The two jaws of a gripper run on rails 44 mm apart, yet their fingers must meet in the plane midway. This plate carries one finger there. x runs outward from the jaw's middle, y from its rail toward the other one.

- Above: an aluminium base jaw, 141 × 37 mm, with M4 threads at x = ±12.25 and ±36.75, y = ±8.25, and 7 mm sleeves at (−36.75, −8.25) and (36.75, 8.25).
- Below: a finger 32 × 35 mm centred at (75, 22), with M5 threads at ±9.5 and ±10 mm from that centre and 8 mm sleeves at two opposite corners. Its gusset takes one M4 screw at (30, 0.25).
- Shut, the other base jaw covers y above 25.5 up to x = 70.5, level with yours. The other finger and its plate reach in to x = −59.
- Load: 1,120 N along x, 126 mm below the plate.
- 800 a year.

The finger stands beyond the jaw's end and off to one side, so the plate becomes an L: a body 35 mm wide along the jaw, and a leg 32 mm wide reaching across to y = 39.5.

The finger's pull makes about 1,120 × 131.5 mm = 147 N m at the plate's mid-thickness. If all of it crossed the 35 × 11 mm body, that would be some 210 MPa. Aluminium would have little margin and be three times as flexible, so I use C45 in 11 mm thickness, with a 6 mm radius in the inner corner.

When shut, the leg lies under the other base jaw. I mill the top of the leg 0.5 mm lower so that it passes clear. The tail stops at x = −42, 17 mm short of the other plate. Finger and gusset screws go in from above and are sunk, so the finger set is built first; eight M4 from below then hang it on the jaw. It is milled from bright flat bar in two set-ups and blackened.

The model, in FreeCAD:

```python
"""Intermediate jaw. Brings the finger to the gripper's middle plane."""

import math

import FreeCAD as App
import Part
from FreeCAD import Vector

TRACK = 22  # gripper's middle plane to each rail
CLEAR = {2: 2.4, 3: 3.4, 4: 4.5, 5: 5.5}
COUNTERBORE = {3: 6, 4: 8, 5: 9.5}
LEAD = 0.3  # lead-in of the sleeves' seats
JAW_HOLES = [((k - 1.5) * 24.5, y) for k in range(4) for y in (-8.25, 8.25)]
JAW_SLEEVE = 7
JAW_SLEEVE_IN = 2.1
JAW_SLEEVES = [JAW_HOLES[0], JAW_HOLES[-1]]
PLATE_T, PLATE_W, PLATE_TAIL, PLATE_R, PLATE_SINK = 11, 35, -42, 6, 6.2
STEP, REBATE = 0.5, 2  # how far the leg is lowered, to pass under the other base jaw; width of the strip lowered with it along the long edge at y = -17.5
FINGER_T = 32
FINGER_W = 35
FINGER_X = 75
FINGER_SCREWS = [(x, y) for x in (-9.5, 9.5) for y in (-10, 10)]
FINGER_SINK = 5.5
FINGER_SLEEVE, FINGER_SLEEVES = 8, [FINGER_SCREWS[0], FINGER_SCREWS[-1]]
GUSSET_T = 8.5
TIE_X = -45
TIE_SINK = 4.5
TIE_Y = -(FINGER_W + GUSSET_T) / 2
UP = Vector(0, 0, 1)
DOWN = Vector(0, 0, -1)


def bore(part, out, points, d, deep, lead=0):
    """A flat-bottomed hole at each place, with its lead-in."""
    for point in points:
        part = part.cut(Part.makeCylinder(d / 2, deep, Vector(*point), -out))
        if lead:
            part = part.cut(Part.makeCone(d / 2 + lead, d / 2, lead, Vector(*point), -out))
    return part


def counterbored(part, out, points, m, sink, through):
    part = bore(part, out, points, COUNTERBORE[m], sink)
    return bore(part, out, points, CLEAR[m], through)


def plate_outline():
    inner, outer, leg = FINGER_X - FINGER_T / 2, FINGER_X + FINGER_T / 2, TRACK + FINGER_W / 2
    start = Vector(inner, PLATE_W / 2 + PLATE_R, 0)
    end = Vector(inner - PLATE_R, PLATE_W / 2, 0)
    reach = PLATE_R * math.sqrt(0.5)
    middle = Vector(end.x + reach, start.y - reach, 0)
    sides = Part.makePolygon([
        end,
        Vector(PLATE_TAIL, PLATE_W / 2, 0),
        Vector(PLATE_TAIL, -PLATE_W / 2, 0),
        Vector(outer, -PLATE_W / 2, 0),
        Vector(outer, leg, 0),
        Vector(inner, leg, 0),
        start,
    ])
    corner = Part.Arc(start, middle, end).toShape()
    return Part.Face(Part.Wire(sides.Edges + [corner]))


plate = plate_outline().extrude(Vector(0, 0, PLATE_T - STEP))
raised = Part.makeBox(
    FINGER_X + FINGER_T / 2 - PLATE_TAIL,
    PLATE_W - REBATE,
    STEP,
    Vector(PLATE_TAIL, -PLATE_W / 2 + REBATE, PLATE_T - STEP),
)
plate = plate.fuse(raised).removeSplitter()

plate = counterbored(plate, DOWN, [(x, y, 0) for x, y in JAW_HOLES], 4, PLATE_SINK, PLATE_T)
plate = bore(plate, UP, [(x, y, PLATE_T) for x, y in JAW_SLEEVES], JAW_SLEEVE, JAW_SLEEVE_IN, lead=LEAD)
plate = counterbored(plate, UP, [(FINGER_X + x, TRACK + y, PLATE_T) for x, y in FINGER_SCREWS], 5, FINGER_SINK + STEP, PLATE_T)
plate = bore(plate, DOWN, [(FINGER_X + x, TRACK + y, 0) for x, y in FINGER_SLEEVES], FINGER_SLEEVE, JAW_SLEEVE_IN, lead=LEAD)
plate = counterbored(plate, UP, [(FINGER_X + TIE_X, TRACK + TIE_Y, PLATE_T)], 4, TIE_SINK, PLATE_T)

result = plate
Part.show(result)
```
